The motor controllers of our robot sit on a shelf that pulls out like a drawer. It needs a runner on each side, 800 a year in all; one part number for both sides would help.

Datum: the machine's centreline and the shelf's underside. The moulded plastic bay walls are at 226 on each side. Each has two M6 threaded inserts 404 apart, 18 from the shelf's ends and 31 above the underside, which may stray by 4 mm against each other. Their screws have heads 3.3 high on 1.6 washers.

The shelf is 440 long. Its upturned sides are 48 high and 3 thick, with outer faces at 215. Loaded it weighs about 8 kg, and it must not tip when half out or jump on bumps. On each side an M6 screw through the shelf's floor, at 196 out and 18 from its front end, locks it. Clinch nuts 2 high sit under the floor, and reach out to 183. Batteries stand below, with the tops of their terminal boots 15 under the shelf, so don't go more than 10 under it.

Tipping and jumping both call for a channel round the shelf's side: a lower leg to slide on and an upper lip to hold it down. I laser-cut and bend it from 3 mm 5052 aluminium, which needs no coating here.

The inside height is 49, 1 more than the shelf's side. The lower leg is 40 wide, reaches past the locking screw and ends 3 short of the nuts under the shelf's floor. The lip is 20 wide and still covers the shelf's side when the shelf is pushed right across.

Between shelf and channel wall there are 8 mm. The screw heads and washers take 4.9 of that, so the shelf passes them with 3.1 to spare.

The inserts' scatter gives the wall holes their shape: slots of 11 × 7 along the runner, with 5 mm of room between the two.

The part is symmetrical end for end, with a clinch-nut hole at both ends. Turned round, it serves the other side, and the nut goes into whichever hole is in front.

CAD program (FreeCAD, mm):

```python
"""Shelf runner. A channel on the bay's wall. One piece serves both sides; its clinch nut goes into the front hole.

The part's x counts from the machine's centreline, y from the runner's middle and z from the ground: the shelf's underside is at z = 722."""

import math
import FreeCAD as App
import Part
from FreeCAD import Vector

bay_x = 226
shelf_z, shelf_y0, shelf_y1, sheet_t = 725, 290, 730, 3
shelf_x, shelf_side, runner_x, drawer_screw_x = 215, 48, 186, 196  # 8 between the shelf and each channel's wall, of which the screw heads leave 3.1
CLINCH = {4: (5.4, 7.9, 2), 5: (6.4, 8.7, 2), 6: (8.75, 11, 4)}  # hole, body, height
COARSE = {4: 4.8, 6: 7, 8: 10}  # ISO 273 coarse, for screws into rotational mouldings
roto_play = 0.8
roto_share = 0.008


def rounded_box(x0, x1, y0, y1, z0, z1, r):
    """A box whose two edges along y at x1 are rounded."""
    block = Part.makeBox(x1 - x0, y1 - y0, z1 - z0, Vector(x0, y0, z0))
    edges = [e for e in block.Edges if e.BoundBox.YLength > (y1 - y0) / 2 and abs(e.CenterOfMass.x - x1) < 0.01]
    return block.makeFillet(r, edges)


def slot(length, width, at, depth):
    """A slot along y that goes from a place towards -x."""
    u, v = (length - width) / 2, width / 2
    a, b = at + Vector(0, -u, -v), at + Vector(0, u, -v)
    c, d = at + Vector(0, u, v), at + Vector(0, -u, v)
    wire = Part.Wire([
        Part.LineSegment(a, b).toShape(),
        Part.Arc(b, at + Vector(0, length / 2, 0), c).toShape(),
        Part.LineSegment(c, d).toShape(),
        Part.Arc(d, at + Vector(0, -length / 2, 0), a).toShape(),
    ])
    return Part.Face(wire).extrude(Vector(-depth, 0, 0))


def slotted(places, d, grip):
    """Slots for M d screws into a rotational moulding: they point at the pattern's middle, and are longer the further out they lie"""
    slots = []
    for place in places:
        length = d + math.ceil(roto_play + 2 * roto_share * abs(place.y))
        slots.append(slot(length, COARSE[d], place + Vector(0.5, 0, 0), grip + 1))
    return slots


def seat_clinch_nuts(places, d, sheet):
    return [Part.makeCylinder(CLINCH[d][0] / 2, sheet + 1, place - Vector(0, 0, sheet + 0.5)) for place in places]


z, half = shelf_z - 2 * sheet_t, (shelf_y1 - shelf_y0) / 2
top = z + shelf_side + 2 * sheet_t + 1
shelf_screws = [Vector(bay_x, y, shelf_z + 28) for y in (18 - half, half - 18)]
drawer_screws = [Vector(drawer_screw_x, y, shelf_z - sheet_t) for y in (18 - half, half - 18)]

# the bent sheet, with an inner radius of its thickness
outside = rounded_box(runner_x, bay_x, -half, half, z, top, 2 * sheet_t)
inside = rounded_box(runner_x - 1, bay_x - sheet_t, -half - 1, half + 1, z + sheet_t, top - sheet_t, sheet_t)
part = outside.cut(inside)

# the upper flange is shorter than the lower one
part = part.cut(Part.makeBox(shelf_x - 9 - runner_x + 1, 2 * half + 2, 2 * sheet_t,
                             Vector(runner_x - 1, -half - 1, top - sheet_t - 1)))

for hole in slotted(shelf_screws, 6, sheet_t) + seat_clinch_nuts(drawer_screws, 6, sheet_t):
    part = part.cut(hole)

result = part.removeSplitter()
Part.show(result)
```
